- One of two lugs by which a 400 kg outdoor transformer is craned, one on each side.
- Datum: the upper of two M12 bolts in the case's side; the second is 50 mm below it.
- It bears on a flat pad, 90 mm wide, that ends 12.5 mm above the upper bolt.
- The case's lid has its rim's lower edge 13 mm above the datum and its top 38 mm above. It lifts straight up, 3 mm inside the pad's face, so nothing may lean inward.
- A shackle with a 16 mm pin and ears 40 mm across hooks in above the lid and must swing clear of it.
- Pull: 3400 N, including 1.5 for hoisting, at 60 degrees to the ground and leaning toward the other lug. Factor of 3 on yield without the 1.5.
- 600 a year, outdoors.

The sling leans inward, so 1700 N of the pull bends the lug across its thickness. That bending, not tension, sets the size. A flat plate leaves the lid free to rise, and laser cutting gives its outline without tooling.

The 22 mm eye sits 75.5 mm above the upper bolt, which keeps the shackle's ears off the lid. Round it the head is 45 mm wide. At the lid's top, 48.5 mm below the pull, the blended neck is about 47 mm wide and 8 mm thick: 164 MPa bending plus 8 tension. Without the hoisting factor that is 115 MPa, so S355 gives 3.1. A 6 mm plate would give less than 2.

Bending keeps growing down to the pad's edge. A 45 mm strip would reach about 180 MPa there under dead weight, so the foot widens to 80 mm, with 20 mm radii at the change. Powder coat keeps off rust.

The model, in build123d:

```python
"""Lifting lug. Below the lid's top it widens as the sling's bending moment grows, for a factor of 3 on yield under the unit's weight. The origin lies in the upper bolt hole. Drawn flat: y points up, and z = 0 bears on the pad."""

from build123d import *

M5 = 5
M6 = 6
M8 = 8
M10 = 10
M12 = 12
CASE_TOP = 684
SHEET = 2
LID_RIM = 25
LID_GASKET_SET = 4
LID_TOP = CASE_TOP + LID_GASKET_SET + SHEET
LIFT_W = 45
LIFT_T = 8
LIFT_TOP = 750
LIFT_EYE = 22
LIFT_CORNER = 5
LIFT_BOLT_ZS, LIFT_TAIL = (652, 602), 22
LIFT_FOOT_W, LIFT_BLEND = 80, 20  # the foot, below the lid's rim, and the radii where it narrows
CLEAR = {M5: 5.5, M6: 6.6, M8: 9, M10: 11, M12: 13.5}

eye, neck, shoulder, lower = (z - LIFT_BOLT_ZS[0] for z in (LIFT_TOP - LIFT_W / 2, LID_TOP, LID_TOP - LID_RIM, LIFT_BOLT_ZS[1]))
flank = [(LIFT_FOOT_W / 2, lower - LIFT_TAIL), (LIFT_FOOT_W / 2, shoulder), (LIFT_W / 2, neck), (LIFT_W / 2, eye)]
with BuildPart() as lug:
    with BuildSketch() as outline:
        Polygon(*flank, *[(-x, y) for x, y in reversed(flank)], align=None)
        fillet(outline.vertices().filter_by_position(Axis.Y, shoulder, neck), LIFT_BLEND)
        fillet(outline.vertices().group_by(Axis.Y)[0], LIFT_CORNER)
        with Locations((0, eye)):
            Circle(LIFT_W / 2)
            Circle(LIFT_EYE / 2, mode=Mode.SUBTRACT)
        with Locations((0, 0), (0, lower)):
            Circle(CLEAR[M12] / 2, mode=Mode.SUBTRACT)
    extrude(amount=LIFT_T)

result = lug.part
```
